A clamp stays shut without air because this plunger wedges its tail rod. Heights are from the rod's axis, with the plunger set and no panel.
- Bore: 20 mm, square to the rod, from a plate at -40.5 to +17.3.
- Rod: 9.9 mm, with a waist 6 mm wide that begins 6 mm ahead of the bore's axis. Behind it are shoulders leaning 13°, 4.5 mm behind the bore's axis at height 0, that push forward with 553 N. A 3 mm panel moves them 3 mm forward.
- The plunger draws down 16 mm and must then clear the full rod.
- Spring on the plate: 18.5 mm outside, 15.7 inside, 30 mm long when set, 24 to 47 N upward.
- Air from above draws it down. Its seal, a 2 mm wide PTFE ring on an O-ring, must uncover a 1.6 mm hole at -22 in the last 2 mm.
- A 12 × 6 × 4 mm urethane ring lands it. An M3 screw from below draws it by hand.
- Either way round must fit. 1,200 a year.

Mostly round, the plunger is turned from 42CrMo4, then forked and milled for its wedge faces. The fork is induction hardened to 52 HRC and ground.

The prongs stand 6.4 mm apart over the waist. Their faces lean 13° in front and behind, so either way round is right. A 3 mm panel takes 3/tan 13° = 13 mm of the 16 mm lift, and 2.6 mm of overlap remains. Higher up, cheeks 10.4 mm apart never leave the rod, and keep the fork square to it.

The body is 19.9 mm in diameter. The seal's groove lies 8.1 mm below the rod's axis when set and 24.1 mm when drawn down, just past the air hole. Above it the body is relieved to 19 mm, so that air can reach the hole.

A 15 mm stem guides the spring inside, clear of the bore that the seal uses. Its foot has a pocket that leaves the urethane ring 2 mm proud, and an M3 thread for release by hand.

CAD program (CadQuery, mm):

```python
"""Lock plunger, fork up, with +x to the rear. Its origin is on the bore's axis, in the urethane ring's lower face: 24.5 mm under the rod's axis when set."""

import math
import cadquery as cq

class Size:
    """A hole: how it is finished (drill, ream or tap; flat or bore with a flat floor), and the chamfer at its mouth."""

    def __init__(self, how, d, depth, chamfer=0.0, pitch=0.0, onward=0.0):
        self.how = how
        self.d = d
        self.depth = depth
        self.chamfer = chamfer
        self.pitch = pitch
        self.onward = onward

    @property
    def core(self):
        """Diameter and depth of what is drilled before the tap or the reamer; it may go onward as an air way."""
        if self.how == "tap":
            return round(self.d - self.pitch, 1), max(self.depth + 1.5 * self.pitch + 0.1, self.onward)
        if self.how == "ream":
            return round(self.d - 0.2, 1), max(self.depth + 0.6, self.onward)
        return self.d, self.depth


def point_length(d):
    return d / 2 / math.tan(math.radians(DRILL_POINT / 2))


DRILL_POINT = 140
EDGE = 0.4
TAIL_D = 10
LOCK_FACE_Z = -40.5
LOCK_BORE = Size("bore", 20, 57.8, 0.7)
JOURNAL_D = TAIL_D - 0.1  # the tail rod, which has 0.1 mm of play in its guide
WAIST_W = 6
LOCK_LIFT, WEDGE_ANGLE, WEDGE_HALF = 16, 13, 4.5  # and half the wedge's thickness on the rod's axis, as drawn
WEDGE_SLOPE = math.tan(math.radians(WEDGE_ANGLE))
PLUNGER_Z = LOCK_FACE_Z + LOCK_LIFT
PLUNGER_L, PLUNGER_PLAY, STEM_D, STEM_L = 41.5, 0.1, 15, 14  # the stem guides the spring clear of the seal's bore
CHEEK_GAP, FORK_GAP = JOURNAL_D + 0.5, WAIST_W + 0.4  # the cheeks never leave the rod, and keep the fork square to it
CROTCH_Z, SADDLE_Z, WEDGE_END = 19, 36.3, 1.3  # the fork's root and tip, and how far under the rod's axis a wedge face's round end has its centre
RING_GROOVE_Z, RING_GROOVE_W, RING_GROOVE_D = 16.4, 2.2, 15  # ISO 7425-1 housing, 20 x 15 x 2.2
RELIEF_D, RELIEF_W = 19, 3  # over the ring, it lets the air into the air hole
FOOT_Z = 2
PAD_D = 12
PAD_L = 4
PAD_POCKET = Size("flat", PAD_D + 0.2, PAD_L - FOOT_Z, 0.3)
RELEASE_THREAD = Size("tap", 3, 7, 1, 0.5)  # without air, an M3 screw put in from below draws the plunger out


def drilled(size, mouth_z):
    """What a hole of this size takes out of the part, upward along its axis from this height."""
    r, (core_d, core_depth) = size.d / 2, size.core
    tip = 0 if size.how in ("flat", "bore") else point_length(core_d)
    corners = [(0, 0), (r + size.chamfer, 0), (r, size.chamfer), (r, size.depth), (core_d / 2, size.depth), (core_d / 2, core_depth), (0, core_depth + tip)]
    section = [(x, mouth_z + z) for x, z in dict.fromkeys(corners)]
    return cq.Workplane("XZ").polyline(section).close().revolve(360, (0, 0, 0), (0, 1, 0))


def wedge_plane(side):
    """The plunger's rear (1) or front (-1) wedge face, from where it meets the rod's axis; its x runs down the face."""
    return cq.Plane(origin=(side * WEDGE_HALF, 0, -PLUNGER_Z), xDir=(side * WEDGE_SLOPE, 0, -1), normal=(side, 0, WEDGE_SLOPE))


def fork_outline():
    """Corners (y, z) of the gap in the plunger: between the cheeks, down the saddle that rides on the rod, and between the prongs."""
    half = [(CHEEK_GAP / 2, PLUNGER_L), (CHEEK_GAP / 2, SADDLE_Z + (CHEEK_GAP - FORK_GAP) / 2), (FORK_GAP / 2, SADDLE_Z), (FORK_GAP / 2, CROTCH_Z)]
    return half[::-1] + [(-y, z) for y, z in half]


body, stem = (LOCK_BORE.d - PLUNGER_PLAY) / 2, STEM_D / 2
groove, relief = RING_GROOVE_D / 2, RELIEF_D / 2
groove_bottom, groove_top = RING_GROOVE_Z - RING_GROOVE_W / 2, RING_GROOVE_Z + RING_GROOVE_W / 2
plunger = (
    cq.Workplane("XZ")
    .polyline([
        (0, FOOT_Z), (stem - EDGE, FOOT_Z), (stem, FOOT_Z + EDGE), (stem, STEM_L), (body - EDGE, STEM_L), (body, STEM_L + EDGE),
        (body, groove_bottom), (groove, groove_bottom), (groove, groove_top),
        (relief, groove_top), (relief, groove_top + RELIEF_W), (body, groove_top + RELIEF_W),
        (body, PLUNGER_L - EDGE), (body - EDGE, PLUNGER_L), (0, PLUNGER_L),
    ])
    .close()
    .revolve(360, (0, 0, 0), (0, 1, 0))
)
fork = cq.Workplane("YZ").polyline(fork_outline()).close().extrude(LOCK_BORE.d, both=True)
plunger = plunger.cut(fork)
for side in (1, -1):
    wedge = (
        cq.Workplane(wedge_plane(side))
        .center(-LOCK_LIFT, 0)
        .slot2D(2 * (LOCK_LIFT + WEDGE_END) + CHEEK_GAP, CHEEK_GAP)
        .extrude(LOCK_BORE.d)
    )
    plunger = plunger.cut(wedge)
plunger = plunger.cut(drilled(PAD_POCKET, FOOT_Z)).cut(drilled(RELEASE_THREAD, PAD_L))

result = plunger
```
